A 745 g radio-controlled helicopter stands on two parallel skids, and two of these parts join the skids to its belly. Measured from the middle of the part's top face, which lies against the flat underside of the fuselage, there are fixing points for 2 mm screws 21 mm to each side. The skids are 5 mm aluminium tubes running fore and aft, 45 mm to each side, 39 mm down and held so that they can't slide or turn. Where they are held, they should be about 10 mm ahead of the fixing points. The tubes' centres are 5 mm above the ground, which the part must not touch. A hard landing at ten times the weight puts up to 24 N upwards on a leg. It lands on grass, in damp and at 0 to 40 °C, and 10,000 are needed a year.

The part has to be a spring as much as a leg, so it is one arch moulded in unfilled nylon, which bends a long way before it breaks. The band is 9 mm wide and 4.5 mm thick. On a lever of 45 - 21 = 24 mm, 24 N gives about 580 N mm. Beside the 2.2 mm screw hole, where 6.8 mm of width is left, that is about 25 MPa. Damp nylon 6 yields at about 45 MPa in a cool room but at only about 35 MPa at 40 °C. A band 3.5 mm thick would see about 42 MPa, some 20% over on a hot day, and a hard landing could leave the legs splayed. The fuselage's designer is asked for fixing screws 9 mm long instead of 8 mm, so that they still reach 4.5 mm into the belly. A bend with a 12 mm mean radius leads from the flat top into each leg.

The legs lean forward by a quarter of their drop, which puts the skids 9.75 mm ahead. Each foot is a socket 18 mm long and 8.4 mm across, so it clears the ground by 0.8 mm. A rib above it holds a set screw that locks the tube.

The mould parts along the leaning middle plane, and the faces taper 0.6° from there. The sockets are moulded undersize and drilled to 5.05 mm in a jig, so both skids line up.

CAD program (CadQuery, mm):

```python
"""Strut. About the middle of its top face."""

import math
import cadquery as cq

CLEAR = 2.2
PLAY = 0.05
FRAME_Z = 44
STRUT_SCREW_Y = 21
STRUT_W, STRUT_T, STRUT_KNEE, STRUT_SWEEP = 9, 4.5, 33, 0.25
SLEEVE_D = 10
SKID_D = 5
SKID_Y = 45
SKID_Z = SLEEVE_D / 2
SOCKET, SOCKET_D, SKID_SCREW_X, SKID_SCREW_Z = (-6, 12), 8.4, 9, SKID_D / 2 + 4
X = cq.Vector(1, 0, 0)
Y = cq.Vector(0, 1, 0)


def boss(d, start, end, tip=None):
    """A round or tapered feature from one point to another."""
    start = cq.Vector(*start)
    run = cq.Vector(*end) - start
    if tip:
        return cq.Workplane(obj=cq.Solid.makeCone(d / 2, tip / 2, run.Length, start, run))
    return cq.Workplane(obj=cq.Solid.makeCylinder(d / 2, run.Length, start, run))


def strut_arch(thick, x):
    """The strut's outline on the leaning plane that passes x at its top."""
    drop, middle = FRAME_Z - SKID_Z, -STRUT_T / 2
    knee, foot = cq.Vector(STRUT_KNEE, middle), cq.Vector(SKID_Y, -drop)
    down = (foot - knee).normalized()
    out, reach = cq.Vector(-down.y, down.x), 12 * math.tan(X.getAngle(down) / 2)
    mitre, sides = (out + Y).normalized(), []
    centre = knee - X * reach - Y * 12
    for gap in (thick / 2, -thick / 2):
        sides.append([
            knee - X * reach + Y * gap,
            centre + mitre * (12 + gap),
            knee + down * reach + out * gap,
            foot + out * gap,
        ])

    def at(p, side):
        return cq.Vector(x - STRUT_SWEEP * p.y, side * p.x, p.y)

    edges = [cq.Edge.makeLine(at(sides[0][3], side), at(sides[1][3], side)) for side in (1, -1)]
    for a, b, c, d in sides:
        edges.append(cq.Edge.makeLine(at(a, 1), at(a, -1)))
        for side in (1, -1):
            edges.append(cq.Edge.makeThreePointArc(at(a, side), at(b, side), at(c, side)))
            edges.append(cq.Edge.makeLine(at(c, side), at(d, side)))
    return cq.Wire.assembleEdges(edges)


FOOT_X = STRUT_SWEEP * (FRAME_Z - SKID_Z)

z, thin = SKID_Z - FRAME_Z, STRUT_T - STRUT_W * math.tan(math.radians(0.6))
strut = cq.Workplane(obj=cq.Solid.makeLoft(
    [strut_arch(thin, -STRUT_W / 2), strut_arch(STRUT_T, 0), strut_arch(thin, STRUT_W / 2)],
    True,
))
for side in (1, -1):
    y, screw = side * SKID_Y, FOOT_X + SKID_SCREW_X
    for end in SOCKET:
        strut = strut.union(boss(SOCKET_D, (FOOT_X, y, z), (FOOT_X + end, y, z), SOCKET_D - 0.3))

    rib = (
        cq.Sketch()
        .polygon([
            (y - 2.7, z + 2),
            (y + 2.7, z + 2),
            (y + 2.5, z + SKID_SCREW_Z),
            (y - 2.5, z + SKID_SCREW_Z),
            (y - 2.7, z + 2),
        ])
        .vertices(">Y")
        .fillet(1)
    )
    for height in (SOCKET[1] + 1, -1):
        strut = strut.union(
            cq.Workplane("YZ", origin=(FOOT_X - 1.3, 0, 0)).placeSketch(rib).extrude(height, taper=0.6)
        )

    strut = (
        strut
        .cut(boss(SKID_D + 0.7, (FOOT_X + SOCKET[1], y, z), (FOOT_X + SOCKET[1] - 0.6, y, z), SKID_D - 0.5))
        .cut(boss(SKID_D + PLAY, (FOOT_X + SOCKET[0], y, z), (FOOT_X + SOCKET[1], y, z)))
        .cut(boss(CLEAR, (0, side * STRUT_SCREW_Y, 0.5), (0, side * STRUT_SCREW_Y, -STRUT_T - 0.5)))
        .cut(boss(2, (screw, y, z), (screw, y, z + SKID_SCREW_Z)))
    )

result = strut
```
